Each wound tooth of a motor's stator needs a cap on both ends, to carry the wire round the iron. Datum: motor axis and the stack's end face, y along the tooth, z away from the iron.

- Tooth: 4.6 mm wide from y = 15.35 to the yoke at 22.8; bore radius 14.6. Hole 1.5 mm at y = 24.25.
- At one end, pegs 1.2 mm across stand 0.25 mm out of the iron at y = 17 and 21.5.
- Films 0.2 mm thick line the slot and stand out 1.3 mm beside the tooth, against tip and yoke.
- Coil: 0.52 mm wire, bed 7.02 mm wide, 2.8 mm high.
- At the rear end a circuit board rests at z = 5. Two 1 mm knurled pins at (±2.6, 23.8) take the coil's ends and are soldered.
- Rotor: 28.6 mm across.
- Twelve teeth stand 30 degrees apart, each with its caps. The frame's bore round the caps is 51 mm at the front end and 52 mm at the rear.
- Winding at 95 C, potted in epoxy.
- 1.2 million a year; no wall under 0.6 mm.

Soldering heats the pins inside the plastic, so the material is PPS with 40 % glass. It is injection moulded, parted on the face that lies on the iron. One shape serves both ends: the front caps simply leave their pin holes empty.

A saddle as wide as the tooth and 1.8 mm high lifts the wire off the iron, with rounded upper edges for the bend. Two cheeks stand 7.05 mm apart at their foot, for the 7.02 mm bed. The inner one is 0.8 mm thick at its thinnest and keeps 0.35 mm from the rotor.

Recesses 0.2 mm deep in the cheeks take the films, so plastic and film overlap. Shallow pits clear the iron's pegs. A 1.4 mm peg locates the cap.

The outer cheek is 4.4 mm high, with a standoff 2.4 mm wide up to 5.0 for the board. The wire ends cross to the pins in the step between. The pin holes are 0.99 mm across and 2.4 deep.

The model, in FreeCAD:

```python
"""Insulator. Stands on the end of a tooth, located by its peg and by the two liners."""

import math
import FreeCAD as App
import Part
from FreeCAD import Vector

BORE_D = 29.2
TOOTH_W = 4.6
YOKE_Y = 22.8  # flat inner side of the yoke
TIP_Y = 15.35  # where the tooth widens to its tips
INTERLOCK_D = 1.2
INTERLOCK_H = 0.25
TOOTH_INTERLOCKS = [(0, 17), (0, 21.5)]
PILOT_HOLE, PILOT_XY = 1.5, (0, 24.25)  # for the die's pilot, and then for the insulator's peg
LINER_T = 0.2  # film between coil and core, and folded over the coil between the phases; the mould fills nothing so thin
LINER_OUT = 1.3  # it laps the insulator at each end: 1.5 from wire to iron, through resin
SADDLE_H, SADDLE_R = 1.8, 0.5
CHEEK_H, OUTER_CHEEK_H, CHEEK_DRAFT = 5, 4.4, 0.6
INNER_CHEEK_W = 7
OUTER_CHEEK_Y, OUTER_CHEEK_W = 25.1, 11.6
STANDOFF_W = 2.4
PEG_PLAY, PEG_L = 0.1, 1.5  # the insulator's peg; the play also serves the pits over the iron's pegs
PIN_XY = (2.6, 23.8)
PIN_D = 1
PIN_SEAT = 2.4
PIN_GRIP = 0.01  # on the plain shank; its knurl bites deeper
COIL_Y = (TIP_Y + LINER_T, YOKE_Y - LINER_T)


def mirrored_outline(z, *points):
    """The corners of an outline at height z, counterclockwise, from the points of its +x half."""
    return [Vector(x, y, z) for x, y in points] + [Vector(-x, y, z) for x, y in reversed(points)]


def drafted(base, height, angle):
    """A prism along Z that narrows from its convex base by the draft angle."""
    up = Vector(0, 0, 1)
    inset = height * math.tan(math.radians(angle))
    count = len(base)
    normals = [up.cross((base[(i + 1) % count] - base[i]).normalize()) for i in range(count)]
    top = []
    for i in range(count):
        n1, n2 = normals[i - 1], normals[i]
        top.append(base[i] + (n1 + n2) * (inset / (1 + n1.dot(n2))) + up * height)
    outlines = [base, top]
    for i in range(count):
        j = (i + 1) % count
        outlines.append([base[i], base[j], top[j], top[i]])
    faces = [Part.Face(Part.makePolygon(points + points[:1])) for points in outlines]
    return Part.makeSolid(Part.makeShell(faces))


def insulator_room():
    """Where the ends of a tooth's two liners lie in its insulator, and the last sheet's pegs."""
    width = (OUTER_CHEEK_W + 1 - TOOTH_W) / 2
    room = [
        Part.makeBox(width, YOKE_Y - TIP_Y, LINER_OUT + 0.1, Vector(x, TIP_Y, 0))
        for x in (TOOTH_W / 2, -TOOTH_W / 2 - width)
    ]
    for x, y in TOOTH_INTERLOCKS:
        room.append(Part.makeCylinder(INTERLOCK_D / 2 + PEG_PLAY, INTERLOCK_H + PEG_PLAY, Vector(x, y, 0)))
    return room


def cheeks():
    """The insulator's two walls, between which the coil's end lies."""
    inner = drafted(
        mirrored_outline(0, (INNER_CHEEK_W / 2, COIL_Y[0] - 3), (INNER_CHEEK_W / 2, COIL_Y[0])),
        CHEEK_H,
        CHEEK_DRAFT,
    )
    bore_r = BORE_D / 2 + 0.05
    inner = inner.cut(Part.makeCone(bore_r, bore_r + CHEEK_H * math.tan(math.radians(CHEEK_DRAFT)), CHEEK_H))
    outer = drafted(
        mirrored_outline(
            0,
            (OUTER_CHEEK_W / 2, COIL_Y[1]),
            (OUTER_CHEEK_W / 2, PIN_XY[1]),
            (PIN_XY[0] + 1.3, OUTER_CHEEK_Y),
        ),
        CHEEK_H,
        CHEEK_DRAFT,
    )
    return [inner, outer]


saddle = Part.makeBox(TOOTH_W, YOKE_Y - TIP_Y, SADDLE_H, Vector(-TOOTH_W / 2, TIP_Y, 0))
saddle_edges = [
    e for e in saddle.Edges
    if abs(e.CenterOfMass.x) > TOOTH_W / 2 - 0.01 and e.CenterOfMass.z > SADDLE_H - 0.01
]
saddle = saddle.makeFillet(SADDLE_R - LINER_T / 2, saddle_edges)

insulator = saddle.multiFuse(cheeks()).removeSplitter()
insulator = insulator.cut(insulator_room()).removeSplitter()

# lowered on both sides of the board's standoff
lowered_w = OUTER_CHEEK_W - STANDOFF_W / 2
cuts = [
    Part.makeBox(lowered_w, 4, CHEEK_H, Vector(x, COIL_Y[1], OUTER_CHEEK_H))
    for x in (STANDOFF_W / 2, -OUTER_CHEEK_W)
]
insulator = insulator.cut(cuts)

pin_holes = [
    Part.makeCylinder((PIN_D - PIN_GRIP) / 2, PIN_SEAT, Vector(x, PIN_XY[1], OUTER_CHEEK_H - PIN_SEAT))
    for x in (PIN_XY[0], -PIN_XY[0])
]
insulator = insulator.cut(pin_holes)

peg = Part.makeCylinder((PILOT_HOLE - PEG_PLAY) / 2, PEG_L, Vector(PILOT_XY[0], PILOT_XY[1], -PEG_L))
peg = peg.makeChamfer(0.2, [e for e in peg.Edges if e.CenterOfMass.z < -PEG_L + 0.01])

result = insulator.fuse(peg).removeSplitter()
Part.show(result)
```
